- Leads spilt sample and condensate out of a refrigerated centrifuge's bowl into a hose.
- Datum: top of the bowl's floor, on the drain's vertical axis.
- Bowl: 1 mm stainless sheet with a 10.1 mm hole. Nothing may stand above the floor, which is flat and wiped by hand.
- Stopper: soft silicone, tapering from 10.5 to 7 mm over 25 mm, pushed in from above.
- Foam under the bowl: down to −24, with a 14 mm hole round the drain.
- Hose: silicone, 9 mm bore, pushed on from below the foam and clamped with a 5 mm band. It starts to bend toward the rear at −37.5.
- Liquids: blood products, water, 70% ethanol.
- The joint to the bowl must stay tight for the machine's life, as foam hides it. 3,000 a year.

A straight piece of tube is enough here, sawn from 10 × 1 mm stainless stock. Type 304 withstands the samples and ethanol, and it can be welded to the stainless bowl, which gives a permanent tight joint behind the foam.

The 10 mm outside fits the bowl's 10.1 mm hole with little gap to weld. It also stretches the 9 mm hose slightly, so the hose grips before its clamp is closed. The 8 mm bore lies within the stopper's taper, so the stopper wedges tight in the mouth.

The upper end is flush with the bowl's floor. A tube standing proud would hold back a ring of liquid and catch the cloth.

The length is 36 mm. The first 24 mm pass through bowl and foam. The last 12 mm stand out below the foam, for the hose and its 5 mm clamp. The tube ends 1.5 mm before the hose begins its bend, so its edge does not press into the curve.

CAD program (build123d, mm):

```python
"""Drain, upright on the z axis. The top of the bowl's floor, the brief's datum, is at z = 112."""

from build123d import *

BOWL_Z = 112
DRAIN_D = 10
DRAIN_Z = 76


def outline(*corners):
    """A face through corners (u, v) or (u, v, radius)."""
    with BuildSketch() as sketch:
        with BuildLine():
            Polyline([c[:2] for c in corners], close=True)
        make_face()
        for u, v, radius in (c for c in corners if len(c) == 3):
            fillet(sketch.vertices().sort_by_distance((u, v))[0], radius)
    return sketch.sketch


def turned(*corners):
    """A solid of revolution about z through corners (r, z) or (r, z, radius)."""
    with BuildPart() as solid:
        with BuildSketch(Plane.XZ):
            add(outline(*corners))
        revolve()
    return solid.part


outer = DRAIN_D
inner = DRAIN_D - 2
z0 = DRAIN_Z
z1 = BOWL_Z

result = turned((inner / 2, z0), (outer / 2, z0), (outer / 2, z1), (inner / 2, z1))
```
